Building cable is joined to a patch panel's circuit board without stripping. This part makes the joint for one wire: solid copper, 22 to 26 AWG, 0.64 to 0.40 mm thick, pushed in from the rear with a 110 tool.

Heights are from the board's rear face. The board is 1.6 mm thick with a 1.05 mm plated hole. A plastic block surrounds the part: a seat 3.15 x 0.45 mm up to 2.2 mm, then a pocket that widens from 3.2 x 0.5 mm there to 3.4 x 0.7 mm at the block's top, 13.8 mm up. The wire lies across the 3.4 mm side's middle and stops on a floor at 7.8 mm. The block's lower teeth end at 12 mm, and the metal should stay below them. The pitch is 3.81 mm. The part goes into the block from below, eight at a time.

It carries 1.5 A and may see 150 N from the tool. Dry rooms; 9.6 million a year.

A flat blade with a slot cuts the insulation and grips the copper in one stroke. I use spring-hard phosphor bronze, 0.4 mm thick, from a progressive die and tinned.

The slot is 0.32 mm: narrower than 26 AWG copper, and 0.8 of the thickness, about the finest I want to punch at this volume. A V 1.7 mm wide leads the wire in. An eye below the slot, growing from 0.5 to 1.2 mm, tapers the tines so that they bend along their length. I estimate 190 N/mm for each, so 26 AWG gets (0.40 - 0.32) / 2 x 190 = 8 N. 22 AWG will set the tines slightly, so rewiring with 26 AWG afterwards is unwise.

The blade is 3.1 mm wide and stands on the board with its shoulders, which take the tool's force. Barbs 3.25 mm across hold it in its seat until the 0.7 mm tail is soldered. It ends at 11 mm.

The part in CadQuery (millimetres):

```python
"""IDC terminal."""

import cadquery as cq

BITE = 0.05
TAIL = 1.2
BOARD_T = 1.6
IDC_T, IDC_W, IDC_H, TAIL_W, SPUR_Y, TIP_BREAK = 0.4, 3.1, 11, 0.7, 1, 0.2
IDC_SLOT, VEE_W, VEE_H, TIPS_W, TAPER_Y = 0.32, 1.7, 1.2, 2.7, 5.5
EYE = [(4.6, 0.5), (6.8, 1.2)]  # (height, diameter) of its ends; the tines are stiff enough to cut through to 26 AWG
SEAT_H = 2.2
BLADE_SEAT = (3.15, 0.45)
TERMINAL = [(TAIL_W / 4, -BOARD_T - TAIL), (TAIL_W / 2, -BOARD_T - TAIL / 2), (TAIL_W / 2, 0), (IDC_W / 2, 0),
            (IDC_W / 2, SPUR_Y), (BLADE_SEAT[0] / 2 + BITE, SPUR_Y), (IDC_W / 2, SEAT_H), (IDC_W / 2, TAPER_Y),
            (TIPS_W / 2, IDC_H - 2 * TIP_BREAK), (TIPS_W / 2 - TIP_BREAK, IDC_H),
            (VEE_W / 2, IDC_H), (IDC_SLOT / 2, IDC_H - VEE_H)]


def make_eye():
    """The opening under the wire slot, which tapers the tines so that they bend along their whole length."""
    (low, small), (high, large) = EYE
    return (
        cq.Workplane("XY")
        .moveTo(-small / 2, low)
        .threePointArc((0, low - small / 2), (small / 2, low))
        .lineTo(large / 2, high)
        .threePointArc((0, high + large / 2), (-large / 2, high))
        .close()
        .extrude(IDC_T, both=True)
    )


slot = (
    cq.Workplane("XY")
    .center(0, EYE[1][0] + IDC_H / 2)
    .rect(IDC_SLOT, IDC_H)
    .extrude(IDC_T, both=True)
)

terminal = (
    cq.Workplane("XY")
    .polyline(TERMINAL + [(-x, y) for x, y in reversed(TERMINAL)])
    .close()
    .extrude(IDC_T / 2, both=True)
    .cut(make_eye())
    .cut(slot)
)

result = terminal
```
